A cassette cradle swivels 45 degrees on this part, which joins its back plate to a tilting fork. Distances run backward from the back plate's rear face.

- Back plate: 7 mm thick, 12 mm bore, four M4 screws from the front on a 24 mm circle.
- Front bearing: 12 mm bore, from 7 to 15 mm. Only its inner ring, 17.1 mm across, may be touched.
- Crank: 12 mm bore, from 23.5 to 45.5, gripped by M6 set screws at 29.5 and 39.5. Loose spacers fill the gaps to the bearings.
- Rear bearing: from 54 to 62, then an M12 × 1 locknut, 4 mm thick, that clamps the whole row.

A 3 mm cable passes through the middle, in bushes made for a 6 mm hole.

The cradle's weight bends the part with 2.5 N m at the front bearing. If the cradle is blocked, the crank can twist it with 36 N m as the lift starts and 71 N m near upright, unless its set screws slip first. We need 80 a year.

The bore and the blocked case decide the material. A 6 mm hole costs a 12 mm shaft only a sixteenth of its strength, but the flat for the set screws leaves just 2 mm of wall over it, so I use 42CrMo4, bought quenched and tempered, and turn journal, shoulder and thread in one chucking.

The weight is no problem: 2,500 / 159 = 16 MPa. Twisting is. A flat 1 mm deep and 18 mm long takes the set screws; as a round of 10 mm with a 6 mm bore, that section sees 211 MPa at 36 N m. At 71 N m it would be 415 MPa, close to yield in shear (0.577 × 750 = 433 MPa). The set screws can't be trusted to slip before that, because on a flat they wedge. So the lift's drive must be limited to half its peak torque before the cradle is run: that leaves 36 N m near upright, and 211 MPa.

The front flange is 34 × 5 mm and tapped M4. A 3 mm spigot centres it in the back plate. Behind it a 16 mm shoulder ends at 7 mm and touches only the bearing's inner ring.

The M12 × 1 thread runs from 62 to 67 mm. A relief 10.5 mm wide and 2 mm long ahead of it lets the nut clamp the bearing fully, and leaves a wall of 2.25 mm.

CAD program (CadQuery, mm):

```python
"""Spindle. Z = 0 is the back plate's rear face and backward is -Z.

The sizes named _Y run backward from a plane 32 mm ahead of that face.
"""

import cadquery as cq

SHAFT_PLAY = 0.01
SHAFT_D = 12
WAVE_T = 1  # fitted height of the wave spring
SHOULDER_D = 16
BLOCK_Y = (40.5, 91.5)
REAR_FLANGE_Y = BLOCK_Y[1] + WAVE_T  # the rear swivel bearing floats, on a wave spring under its flange
SPINDLE_FLANGE_D, SPINDLE_FLANGE_T, SPINDLE_PCD, SPINDLE_BORE = 34, 5, 24, 6
SPINDLE_SPIGOT, SPINDLE_SHOULDER, SPINDLE_L, SPINDLE_THREAD, SPINDLE_RELIEF = 3, 7, 67, 5, (10.5, 2)
FLAT_DEPTH, FLAT_L = 1, 18
CRANK_T = 22
CRANK_Y = (BLOCK_Y[0] + REAR_FLANGE_Y - CRANK_T) / 2
BOX_T = 25
BRIGHT_T = 7


def turned(*profile):
    """Revolves (diameter, z) points about Z."""
    points = [(d / 2, z) for d, z in profile]
    return cq.Workplane("XZ").polyline(points).close().revolve(360, (0, 0, 0), (0, 1, 0))


SPINDLE_Y = BOX_T + BRIGHT_T
SPINDLE_FLAT_Z = SPINDLE_Y - CRANK_Y - CRANK_T / 2

d, (relief_d, relief_w), thread = SHAFT_D - SHAFT_PLAY, SPINDLE_RELIEF, SPINDLE_THREAD - SPINDLE_L
spindle = turned(
    (SPINDLE_BORE, -SPINDLE_L), (SHAFT_D - 1.4, -SPINDLE_L), (SHAFT_D, 0.7 - SPINDLE_L), (SHAFT_D, thread), (relief_d, thread),
    (relief_d, thread + relief_w), (d, thread + relief_w), (d, -SPINDLE_SHOULDER), (SHOULDER_D, -SPINDLE_SHOULDER), (SHOULDER_D, -SPINDLE_FLANGE_T),
    (SPINDLE_FLANGE_D, -SPINDLE_FLANGE_T), (SPINDLE_FLANGE_D, 0), (d - 0.02, 0), (d - 0.02, SPINDLE_SPIGOT - 0.5),
    (d - 1.02, SPINDLE_SPIGOT), (SPINDLE_BORE, SPINDLE_SPIGOT),
)

flat = (
    cq.Workplane("XY")
    .box(SHAFT_D, SHAFT_D, FLAT_L, centered=(False, True, True))
    .translate((SHAFT_D / 2 - FLAT_DEPTH, 0, SPINDLE_FLAT_Z))
)
holes = (
    cq.Workplane("XY")
    .polarArray(SPINDLE_PCD / 2, 45, 360, 4)
    .circle(4 / 2)
    .extrude(-SPINDLE_FLANGE_T)
)

result = spindle.cut(flat).cut(holes)
```
